This rod carries the thrust of a small air cylinder from its piston to a machine's M4 fitting, moving 15.4 mm at up to 500 mm/s, with 320 N either way at the end stops. Measured from its tip, it enters a guide of 4.00 to 4.02 mm bore at 12 mm when fully in, and its shoulder seats in the piston at 62.9 mm; the piston's 4 mm socket narrows to 3.6 mm for the last 2.5 mm before that seat, and beyond it a 2.6 mm hole runs 6 mm, countersunk at 90° to 4 mm. A rubber ring with a 3.6 mm opening, already in place behind the guide, must survive the rod's entry, and a 2.6 × 0.6 O-ring must stop air in the socket; 20,000 a year.

Stainless 304 resists damp air, takes a polish and is ductile enough to rivet. One end is reduced for the thread and the other turned, then the length between is ground to 3.96 mm for a running fit in the guide.

The M4 thread is rolled on a 3.55 mm blank. Its crests stand at 4 mm and would scrape guide and rubber, so the rod goes in tail first. The tail end therefore steps down to 3.56 mm, which passes the ring's 3.6 mm opening, and a cone of 16° a side then spreads it. Full diameter begins 8.9 mm from the tip, ahead of the guide's mouth.

A groove with a 2.7 mm root holds the small O-ring, squeezed by a quarter in the 3.6 mm bore. The 2.5 mm tail starts 1.8 mm too long. Riveting swells it into the hole, fills the countersink and leaves a 0.3 mm crown. At 320 N the tail carries 65 MPa.

CAD program (OpenSCAD, mm):

```openscad
// Rod. Origin at the tip. Until the piston is on, its tail is a plain pin.

$fn = 96;
eps = 0.01;

STROKE = 15;  // +1/0
OVERTRAVEL = 0.4;  // covers the scatter of bumpers, spigots, piston and tube, so that no stroke is short
TRAVEL = STROKE + OVERTRAVEL;
SPIGOT_L = 5 - OVERTRAVEL / 2;
LEAD = 0.3;  // lead-in of bores and shaft ends
EDGE = 0.1;  // broken edge that rubber passes
FRONT_L = 13;
ROD_SIZE = 4;
ROD_D = ROD_SIZE - 0.04;  // running fit in the front cover
ROD_REACH = 20;  // from the cylinder's mounting shoulder to the rod's tip, retracted
ROD_THREAD_L = 7;
ROD_CHAMFER = 0.45;
NECK_D = 3.55;
NECK_L = 8.3;
NECK_CONE = 0.6;
PILOT_BORE = 3.6;  // a step for the gasket, thin enough to pass the rod seal untouched
PILOT_L = 2.8;
PILOT_D = PILOT_BORE - 0.04;  // slip fit in the piston
PILOT_CONE = 0.7;  // leads the rod into its seal
TAIL_D = 2.5;  // rivet through the piston
TAIL_L = 6;
RIVET_HOLE_D = TAIL_D + 0.1;  // the tail swells to fill it
RIVET_D = 4;  // 90 degree head; its crown takes up the scatter of hole and lengths
RIVET_CROWN = 0.3;
RIVET_L = (RIVET_D - RIVET_HOLE_D) / 2;
ROD_GASKET_ROOT_D = 2.7;  // squeezes it by a quarter
ROD_GASKET_AT = 1.4;  // its middle, ahead of the rod's shoulder
ROD_GASKET_GROOVE = 0.9;
PISTON_L = 13;
BEAD_L = 0.7;
BUMPER_T = 1;
PISTON_AT = FRONT_L + SPIGOT_L + TRAVEL + BUMPER_T + PISTON_L / 2;
HUB_END = PISTON_L / 2 + BUMPER_T + BEAD_L;  // from the piston's middle
ROD_L = ROD_REACH + PISTON_AT + HUB_END;
ROD_SHOULDER = ROD_L - TAIL_L;  // from the tip

riveted = true;

pilot = ROD_SHOULDER - PILOT_L;

// Solid turned about Z, from corners given as [diameter, z].
module turned(corners) {
    rotate_extrude()
        polygon([for (c = corners) [c[0] / 2, c[1]]]);
}

// Outside groove with both rims broken.
module groove(root_d, rim_d, middle, width) {
    turned([
        [root_d, middle - width / 2],
        [rim_d - 2 * EDGE, middle - width / 2],
        [rim_d + 2 * EDGE, middle - width / 2 - 2 * EDGE],
        [rim_d + 2 * EDGE, middle + width / 2 + 2 * EDGE],
        [rim_d - 2 * EDGE, middle + width / 2],
        [root_d, middle + width / 2]
    ]);
}

// The tail as set: swollen into its hole, spread into the countersink, and crowned.
module rivet() {
    turned([
        [0, ROD_SHOULDER - eps],
        [RIVET_HOLE_D, ROD_SHOULDER - eps],
        [RIVET_HOLE_D, ROD_L - RIVET_L],
        [RIVET_D, ROD_L],
        [RIVET_D, ROD_L + RIVET_CROWN],
        [0, ROD_L + RIVET_CROWN]
    ]);
}

// The tail as turned, with its lead-in.
module plain_tail(length) {
    turned([
        [0, ROD_SHOULDER - eps],
        [TAIL_D, ROD_SHOULDER - eps],
        [TAIL_D, ROD_SHOULDER + length - LEAD],
        [TAIL_D - 2 * LEAD, ROD_SHOULDER + length],
        [0, ROD_SHOULDER + length]
    ]);
}

function cone_volume(d1, d2, h) = PI / 12 * h * (d1 * d1 + d1 * d2 + d2 * d2);

// Length of tail beyond the piston that gives the rivet all its metal.
function rivet_stock() =
    (cone_volume(RIVET_HOLE_D, RIVET_HOLE_D, TAIL_L - RIVET_L)
     + cone_volume(RIVET_HOLE_D, RIVET_D, RIVET_L)
     + cone_volume(RIVET_D, RIVET_D, RIVET_CROWN)
     - cone_volume(TAIL_D, TAIL_D, TAIL_L - LEAD)
     - cone_volume(TAIL_D, TAIL_D - 2 * LEAD, LEAD)) / (PI / 4 * TAIL_D * TAIL_D);

module rod() {
    difference() {
        // Thread, neck, running length and pilot
        turned([
            [0, 0],
            [ROD_SIZE - 2 * ROD_CHAMFER, 0],
            [ROD_SIZE, ROD_CHAMFER],
            [ROD_SIZE, ROD_THREAD_L],
            [NECK_D, ROD_THREAD_L],
            [NECK_D, NECK_L],
            [ROD_D, NECK_L + NECK_CONE],
            [ROD_D, pilot - PILOT_CONE],
            [PILOT_D, pilot],
            [PILOT_D, ROD_SHOULDER - LEAD],
            [PILOT_D - EDGE, ROD_SHOULDER],
            [0, ROD_SHOULDER]
        ]);
        // Gasket groove
        groove(ROD_GASKET_ROOT_D, PILOT_D, ROD_SHOULDER - ROD_GASKET_AT, ROD_GASKET_GROOVE);
    }
    if (riveted)
        rivet();
    else
        plain_tail(TAIL_L + round(rivet_stock() * 10) / 10);
}

rod();
```
